Between the stator housing and the brake housing of a servo motor, this 23 mm long section carries the shaft's rear bearing and the holding brake. Taking its front joint face as zero, both neighbours have 76 mm bores to centre in; a 6201 bearing (32 mm outside, 10 mm wide) lies from −2 to 8 mm, must slide with heat without creeping round, and is pushed forward with 55 N by a wave washer that needs 2 mm behind it; the brake, 60 mm across with a 22 mm bore, seats at 14 mm on three M3 screws on a 52 mm circle. The bearing brings 170 N and the brake 2.5 N m; four M4 tie screws from the rear pass at 17.5 and 39.5 mm from the centre planes, four M4 screws from behind end in the mirrored places, cooling air must pass the corners of the 90 mm square body, joints must keep out dust and spray, and 2,000 are needed yearly. Seen from the rear, the top tie screw lies right of the shaft and the others follow at quarter turns; a 3 mm dowel, 30 mm long, lies 8 mm left of the shaft's axis and 41 mm below it and clocks both neighbours, each of which has a 3.1 mm hole 4 mm deep for it.

Hub, ribs, ducts and two spigots in one short piece call for a casting; at 2,000 a year, A356 in a gravity die keeps tooling modest. Every seat is then turned from 1.5 mm of stock.

The bearing hub reaches forward to −3 mm, and its 32 mm seat ends at 10 mm, which leaves the washer its 2 mm. An O-ring groove, 34.3 mm across, lies round the bearing's middle: the rubber stops the ring from creeping yet lets it slide.

The web between hub pockets and brake is only 5 mm thick, too thin for M3 threads 8 mm deep. Six ribs, 6.5 mm wide, stiffen the hub, and three of them take those threads. A 60.1 mm recess centres the brake.

Each spigot has a groove that squeezes its 1.5 mm O-ring by 23%. Tie-screw heads sink 17 mm, clear of the next section.

The part in CadQuery (millimetres):

```python
"""Rear shield.

Built with z toward the rear from its front joint face, and y up.
Places named ..._X are measured from the motor's flange face, 110 mm ahead of that joint face.
"""

from math import asin, cos, degrees, radians, sin, tan
import cadquery as cq

FLANGE, CORNER = 90, 4
FRONT_L = 24
HOUSING_L = 86
REAR_L = 23
HOUSING_X = FRONT_L
REAR_X = HOUSING_X + HOUSING_L
DRAFT = 1
CORE_DRAFT = 2
STOCK = 1.5
LEAD_IN = 0.5
SEAM_D = 119.6  # beyond it each joint face is chamfered, so that the seams are notched at the corners
PORT = (17.5, 39.5)
CAST_DUCT = (24.5, 41, 34)  # inner side, outer side and start of the corner of the cored ducts
REGISTER_D, SPIGOT_L, SPIGOT_BORE = 76, 5, 68
SPIGOT_PLAY = 0.03  # g7 in H7, both finish turned
GROOVE_DEPTH, GROOVE_W, GROOVE_AT = 1.15, 2, 1.2
DOWEL = (-8, -41)
DOWEL_D = 3
COUNTERBORE_D = 7.5
TIE_SUNK = 17
TIE_THREAD = 9.5
REAR_BEARING, REAR_BEARING_X = (12, 32, 10), 108  # 6201
WAVE_GAP = 2
WAVE_X = REAR_BEARING_X + REAR_BEARING[2]
CREEP_GROOVE_D = 34.3
CREEP_RING_X = REAR_BEARING_X + REAR_BEARING[2] / 2
RIBS, RIB_W, RIB_THREAD, POCKET_D, CAST_R = 6, 6.5, 8, 66, 2
REAR_HUB_D, REAR_HUB_Z, REAR_RIB_Z, REAR_WEB_Z, REAR_PASS_D = 42, -3, 1, 9, 22
TRIPOD = 30  # first of three screws round the shaft; the top stays free for leads
BRAKE_X = 124
BRAKE_D = 60
BRAKE_PCD = 52
PITCH = {2.5: 0.45, 3: 0.5, 4: 0.7, 6: 1}
CLEAR = {2.5: 2.9, 3: 3.4, 4: 4.5}


def turned(point, angle):
    """A point turned about the origin."""
    x, y = point
    c, s = cos(radians(angle)), sin(radians(angle))
    return (x * c - y * s, x * s + y * c)


def around(point, count, start=0):
    return [turned(point, start + 360 * k / count) for k in range(count)]


def lean(height, angle):
    """What a drafted face loses over a height."""
    return height * tan(radians(angle))


TIE_PORTS = around(PORT, 4)
REAR_PORTS = around((-PORT[0], PORT[1]), 4)
BRAKE_HOLES = around((BRAKE_PCD / 2, 0), 3, TRIPOD)


def outline(corners, radius):
    """A polygon with rounded corners."""
    return cq.Sketch().polygon([*corners, corners[0]]).vertices().fillet(radius)


def round_solid(contour):
    """A round feature, from corners (diameter, z) that start and end on the axis."""
    return cq.Workplane("XZ").polyline([(d / 2, z) for d, z in contour]).close().revolve()


def bore(contour):
    """The same, closed along the axis."""
    return round_solid([(0, contour[0][1]), *contour, (0, contour[-1][1])])


def octagon(width, corner, radius):
    half = width / 2
    return outline([turned(p, 90 * k) for k in range(4) for p in ((half, half - corner), (half - corner, half))], radius)


def drill_depth(size, thread):
    """Depth at full diameter of the core hole under a blind thread."""
    return thread + 2 * PITCH[size]


def tapped_hole(size, thread):
    """A blind hole from z = 0 downward, with the point of a 140 degree drill."""
    d, depth = size - PITCH[size], drill_depth(size, thread)
    return round_solid([
        (0, 0), (size, 0), (size, -thread), (d, -thread), (d, -depth), (0, -depth - lean(d / 2, 20)),
    ])


def spigot_contour(face, way):
    """Turned outside of a spigot that stands on a joint face, from its tip to the chamfer on the corners."""
    d, root, tip = REGISTER_D - SPIGOT_PLAY, REGISTER_D - 2 * GROOVE_DEPTH, face + way * SPIGOT_L
    near, far = face + way * GROOVE_AT, face + way * (GROOVE_AT + GROOVE_W)
    groove = [(d, far), (root, far), (root, near), (d, near)]
    return [
        (d - 2 * LEAD_IN, tip), (d, tip - way * LEAD_IN), *groove,
        (d, face), (SEAM_D, face), (SEAM_D + 4, face - 2 * way),
    ]


def cavity(d, mouth, floor, radius=CAST_R):
    """A round cast hollow."""
    hollow = bore([(d, mouth), (d - 2 * lean(abs(mouth - floor), CORE_DRAFT), floor)])
    return hollow.faces(">Z" if floor > mouth else "<Z").edges().fillet(radius)


def pocket_outline(hub_d, z, inset=0):
    """The outline of the hollow between two ribs, drawn in by an inset."""
    outer, inner, side = POCKET_D / 2 - inset, hub_d / 2 + inset, RIB_W / 2 + inset
    a = 180 / RIBS - degrees(asin(side / outer))
    b = 180 / RIBS - degrees(asin(side / inner))
    wire = (
        cq.Workplane("XY", origin=(0, 0, z))
        .moveTo(*turned((inner, 0), -b))
        .lineTo(*turned((outer, 0), -a))
        .threePointArc((outer, 0), turned((outer, 0), a))
        .lineTo(*turned((inner, 0), b))
        .threePointArc((inner, 0), turned((inner, 0), -b))
        .close()
        .val()
    )
    return wire.fillet2D(2 * CAST_R - inset, wire.Vertices())


def rib_pockets(hub_d, start, end):
    """The hollows between a shield's ribs, from z = start up to z = end."""
    wires = [pocket_outline(hub_d, start), pocket_outline(hub_d, end, lean(end - start, CORE_DRAFT))]
    pocket = cq.Workplane(obj=cq.Solid.makeLoft(wires, True)).faces(">Z").edges().fillet(CAST_R)
    return [pocket.rotate((0, 0, 0), (0, 0, 1), 360 * k / RIBS) for k in range(RIBS)]


def cast_ducts(length):
    """Four cored air ducts through a cast section, widest at its front."""
    inner, outer, corner = CAST_DUCT
    half = [(corner + 0.5, inner), (outer, inner), (outer, corner)]
    corners = half + [(y, x) for x, y in reversed(half)]
    duct = (
        cq.Workplane("XY", origin=(0, 0, -STOCK))
        .placeSketch(outline(corners, 3))
        .extrude(length + 2 * STOCK, taper=CORE_DRAFT)
    )
    return [duct.rotate((0, 0, 0), (0, 0, 1), 90 * k) for k in range(4)]


BRAKE_SEAT_Z = BRAKE_X - REAR_X
REAR_FLOOR_Z = WAVE_X + WAVE_GAP - REAR_X
CREEP_GROOVE_Z = CREEP_RING_X - GROOVE_W / 2 - REAR_X
REAR_SEAT_CONTOUR = [
    (REAR_BEARING[1] + 2 * LEAD_IN, REAR_HUB_Z), (REAR_BEARING[1], REAR_HUB_Z + LEAD_IN), (REAR_BEARING[1], REAR_FLOOR_Z),
    (REAR_PASS_D, REAR_FLOOR_Z), (REAR_PASS_D, BRAKE_SEAT_Z + 2 * STOCK),
]
BRAKE_SEAT_CONTOUR = [(BRAKE_D + 0.1 + 2 * LEAD_IN, BRAKE_SEAT_Z + STOCK), (BRAKE_D + 0.1, BRAKE_SEAT_Z + STOCK - LEAD_IN), (BRAKE_D + 0.1, BRAKE_SEAT_Z)]

# Flange with a spigot on each joint face, turned outside
spigots = (
    cq.Workplane("XY", origin=(0, 0, -SPIGOT_L - STOCK))
    .circle(REGISTER_D / 2 + STOCK)
    .extrude(REAR_L + 2 * (SPIGOT_L + STOCK))
)
outside = bore([*spigot_contour(0, -1), *reversed(spigot_contour(REAR_L, 1))])
shield = (
    cq.Workplane("XY", origin=(0, 0, -STOCK))
    .placeSketch(octagon(FLANGE, CORNER, 1.5))
    .extrude(REAR_L + 2 * STOCK, taper=DRAFT)
    .union(spigots)
    .intersect(outside)
)
for duct in cast_ducts(REAR_L):
    shield = shield.cut(duct)

# Ribbed hollow round the bearing hub in front, the brake's hollow behind
shield = shield.cut(cavity(SPIGOT_BORE, -STOCK - SPIGOT_L, REAR_RIB_Z, 0.5))
for pocket in rib_pockets(REAR_HUB_D + 1, REAR_RIB_Z, REAR_WEB_Z):
    shield = shield.cut(pocket)
hub = bore([(REAR_HUB_D - 2 * lean(REAR_RIB_Z - REAR_HUB_Z, CORE_DRAFT), REAR_HUB_Z), (REAR_HUB_D, REAR_RIB_Z)])
shield = shield.union(hub).cut(cavity(SPIGOT_BORE, REAR_L + STOCK + SPIGOT_L, BRAKE_SEAT_Z + STOCK))

for contour in (REAR_SEAT_CONTOUR, BRAKE_SEAT_CONTOUR):
    shield = shield.cut(bore(contour))
shield = shield.cut(cq.Workplane("XY", origin=(0, 0, CREEP_GROOVE_Z)).circle(CREEP_GROOVE_D / 2).extrude(GROOVE_W))

rear_face = cq.Workplane("XY", origin=(0, 0, REAR_L))
shield = shield.copyWorkplane(rear_face).pushPoints(TIE_PORTS).cboreHole(CLEAR[4], COUNTERBORE_D, TIE_SUNK)
for x, y in REAR_PORTS:
    shield = shield.cut(tapped_hole(4, TIE_THREAD).translate((x, y, REAR_L)))
for x, y in BRAKE_HOLES:
    shield = shield.cut(tapped_hole(3, RIB_THREAD).translate((x, y, BRAKE_SEAT_Z)))

# One long dowel clocks both joints
shield = shield.copyWorkplane(rear_face).pushPoints([DOWEL]).hole(DOWEL_D)

result = shield
```
